- Job: last wheel of a servo's gear train. It turns the output shaft through ±135 degrees and also runs on the lower output bearing.
- Heights in mm from the gear's underside.
- Driving pinion: 10 teeth, module 0.5, 20 degrees, shift +0.4, axis 10.75 away, teeth from 2.0 to 6.5.
- Bearing: 10 outside, 2.5 wide, from 0 to 2.5. Its outer ring turns with the gear, and its inner ring reaches out to 6.9 and must stay free.
- Shaft: 25-tooth V spline, 5.8 over tips and 5.24 at roots, pressed in from above; its foot ends at 2.9 and is 2.9 long.
- Ratio 3.3:1. Side walls leave a radius of 8.7.
- A wheel passes overhead at 6.5.
- Load: 1.47 N m at stall, with 184 N on the bearing. Greased.
- 100,000 a year.

A ratio of 3.3 on 10 teeth gives 33, with a shift of -0.4 to keep the standard centres. The tips are then 17.1 mm across, inside the walls. Stall puts 1.47 / 0.00825 = 178 N on the teeth, so I choose case-hardening steel and a 3.8 mm face, which ends 0.7 mm below the wheel overhead.

The bearing sits inside the gear. A 13 mm hub leaves 1.5 mm of wall round its 10 mm seat. Above the seat a 9.1 mm relief, 0.3 mm deep, lets only the outer ring touch.

The 3 mm left above that takes the spline hole, 0.04 mm tight on diameter. The hole is broached and the teeth are hobbed while the steel is soft. The bearing seat is ground after hardening, because a thin ring copies any error in its seat.

The part in FreeCAD (millimetres):

```python
"""Output gear."""

import math
import FreeCAD as App
import Part
from FreeCAD import Vector


class Gear:
    def __init__(self, module, teeth, shift, backlash):
        self.module = module
        self.teeth = teeth
        self.shift = shift
        self.backlash = backlash


PRESSURE_ANGLE = 20


def mesh(module, pinion, wheel, shift, backlash):
    """A pinion and its wheel. Their shifts cancel, so the centre distance is the standard one."""
    return Gear(module, pinion, shift, 0), Gear(module, wheel, -shift, backlash)


OUTPUT_WHEEL = mesh(0.5, 10, 33, 0.4, 0.05)[1]  # 178 N between the teeth at 1.47 N m
LOW_GAP, GAP = 0.6, 0.7  # between gears that overlap in plan; 0.3 or more is left when they float toward each other
FIRST_Z = 26.6
FIRST_FACE = 1.2
SECOND_FACE = 1.3
OUTPUT_FACE = 3.8
SECOND_Z = FIRST_Z + FIRST_FACE + LOW_GAP
THIRD_Z = SECOND_Z + SECOND_FACE + GAP
EDGE = 0.1
LEAD_IN = 0.3
BEARING_OUTSIDE, BEARING_WIDTH, BEARING_OUTER_LAND = 10, 2.5, 9.1
RING_RELIEF = 0.3
SEAT_D = BEARING_OUTSIDE
OUTPUT_Z, HUB_D = SECOND_Z, 13
HUB_L = THIRD_Z - OUTPUT_Z
OUTPUT_L = HUB_L + OUTPUT_FACE
SPLINE_D = 5.8
SPLINE_ROOT = 5.24
SPLINE_TEETH = 25
CREST_LAND, ROOT_LAND = 0.12, 0.085
FOOT_PRESS = 0.04


def polar(radius, angle):
    return Vector(radius * math.cos(angle), radius * math.sin(angle), 0)


def tip_d(gear):
    return gear.module * (gear.teeth + 2 + 2 * gear.shift)


def half_tooth(gear, radius):
    """Half the angle that a tooth takes at this radius."""
    pressure, pitch_r = math.radians(PRESSURE_ANGLE), gear.module * gear.teeth / 2
    there = math.acos(min(1, pitch_r * math.cos(pressure) / radius))
    thickness = gear.module * (math.pi / 2 + 2 * gear.shift * math.tan(pressure)) - gear.backlash
    return thickness / (2 * pitch_r) + math.tan(pressure) - pressure - math.tan(there) + there


def tooth_gaps(gear):
    """All gaps of a gear, with involute flanks and round roots. A tooth stands on +x."""
    tip = tip_d(gear) / 2
    root = tip - 2.25 * gear.module
    start = max(root + 0.35 * gear.module, gear.module * gear.teeth / 2 * math.cos(math.radians(PRESSURE_ANGLE)))
    flank = [polar(r, math.pi / gear.teeth - half_tooth(gear, r)) for r in (start, (2 * start + tip) / 3, tip + 0.02)]
    other = [Vector(p.x, -p.y, 0) for p in flank]
    outside = Vector(tip + gear.module, 0, 0)
    gap = Part.Face(Part.Wire([
        Part.Arc(*flank).toShape(),
        Part.Arc(flank[0], Vector(root, 0, 0), other[0]).toShape(),
        Part.Arc(*other).toShape(),
        Part.LineSegment(other[-1], outside).toShape(),
        Part.LineSegment(outside, flank[-1]).toShape(),
    ]))
    return Part.makeCompound([
        gap.rotated(Vector(0, 0, 0), Vector(0, 0, 1), (k + 0.5) * 360 / gear.teeth) for k in range(gear.teeth)
    ])


def turned(profile):
    """A solid of revolution from (diameter, z) corners."""
    points = [Vector(d / 2, 0, z) for d, z in profile]
    face = Part.Face(Part.makePolygon(points + points[:1]))
    return face.revolve(Vector(0, 0, 0), Vector(0, 0, 1), 360)


def rim(d, z0, z1, edge=EDGE):
    """A diameter with both edges broken, as corners of a profile."""
    return [(d - 2 * edge, z0), (d, z0 + edge), (d, z1 - edge), (d - 2 * edge, z1)]


def spline_outline(less=0):
    """Corners of the spline's section, less so much on its diameters. A tooth stands on +x."""
    pitch = 2 * math.pi / SPLINE_TEETH
    crest, root = CREST_LAND / SPLINE_D, pitch / 2 - ROOT_LAND / SPLINE_ROOT
    tooth = [(SPLINE_ROOT, -root), (SPLINE_D, -crest), (SPLINE_D, crest), (SPLINE_ROOT, root)]
    return [polar((d - less) / 2, k * pitch + angle) for k in range(SPLINE_TEETH) for d, angle in tooth]


floor = BEARING_WIDTH + RING_RELIEF
seat = [(BEARING_OUTER_LAND, floor), (BEARING_OUTER_LAND, BEARING_WIDTH), (SEAT_D, BEARING_WIDTH), (SEAT_D, LEAD_IN), (SEAT_D + 2 * LEAD_IN, 0)]
hub = [(HUB_D - 2 * LEAD_IN, 0), (HUB_D, LEAD_IN), (HUB_D, HUB_L)]
blank = turned([(0, floor), *seat, *hub, *rim(tip_d(OUTPUT_WHEEL), HUB_L, OUTPUT_L, 2 * EDGE), (0, OUTPUT_L)])
blank.rotate(Vector(0, 0, 0), Vector(0, 0, 1), 180 / OUTPUT_WHEEL.teeth)  # the seam of the rim falls in a gap
gaps = tooth_gaps(OUTPUT_WHEEL)
gaps.translate(Vector(0, 0, HUB_L))
gear = blank.cut(gaps.extrude(Vector(0, 0, OUTPUT_FACE)))
outline = spline_outline(FOOT_PRESS)
spline = Part.Face(Part.makePolygon(outline + outline[:1]))
gear = gear.cut(spline.extrude(Vector(0, 0, OUTPUT_L)))

result = gear
Part.show(result)
```
